A floor joist in a simulator cab sticks out sideways past its last girder and carries the cabin's edge. It needs propping from below.

**Interfaces** (y from the cab's centreline, z from the hall floor)
- Girder: a vertical steel face at y = 1,175, from z = 2,670 to 2,970, with corners rounded to 16.
- Joist: 100 wide, underside at z = 2,970, end at y = 1,800.

**Load**
- 9 kN downward on the joist above the prop, which is the full floor load with the cab accelerating upward.

**Number**
- 12 a year, joined to a welded and painted steel frame.

A diagonal strut turns the joist's overhang into compression. At 30° above the horizontal it carries 9 / sin 30° = 18 kN. An 80 × 80 × 4 hollow section has about 1,200 mm², so the stress is 15 MPa. At 480 long, buckling is no concern.

Both ends are sawn to lie flat on their neighbours: 30° from square against the girder, 60° against the joist. The lower face is 92 high and sits at z = 2,684 to 2,776, so its lower edge just reaches the girder's rounded corner. The upper face is 160 long, centred at y = 1,591, well inside the joist's end.

S355 matches the frame and welds without special care. Paint follows welding.

The part in FreeCAD (millimetres):

```python
"""Knee brace, drawn lying along x from the middle of its girder end.

In the cab that point is at y = 1175, z = 2730, and x rises outward at 30 degrees.
"""

import math
import FreeCAD as App
import Part
from FreeCAD import Vector

BRACE = (80, 80, 4)
BRACE_L = 480
BRACE_ANGLE = 30
BRACE_CUT = (BRACE_L, (0, BRACE_ANGLE), (0, BRACE_ANGLE - 90))


def rounded_bar(x, length, w, h, radius):
    """A solid bar along x from x, its long edges rounded."""
    bar = Part.makeBox(length, w, h, Vector(x, -w / 2, -h / 2))
    return bar.makeFillet(radius, [e for e in bar.Edges if e.BoundBox.XLength > length / 2])


def beam(section, length, start=(0, 0), end=(0, 0)):
    """A hollow section along x; each end has a mitre across its width and a bevel across its height."""
    w, h, wall = section
    stock = length + 2 * (w + h)
    outside = rounded_bar(-w - h, stock, w, h, 2 * wall)
    inside = rounded_bar(-w - h, stock, w - 2 * wall, h - 2 * wall, wall)
    return saw_ends(outside.cut(inside), 4 * (w + h), length, start, end)


def saw_ends(tube, size, length, start, end):
    for x, (mitre, bevel), side in ((0, start, -1), (length, end, 1)):
        normal = Vector(1, -math.tan(math.radians(mitre)), -math.tan(math.radians(bevel)))
        waste = Part.makeBox(size, size, size, Vector(-size / 2, -size / 2, 0))
        place = App.Placement(Vector(x, 0, 0), App.Rotation(Vector(0, 0, 1), normal * side))
        tube = tube.cut(waste.transformed(place.toMatrix()))
    return tube


result = beam(BRACE, *BRACE_CUT)
Part.show(result)
```
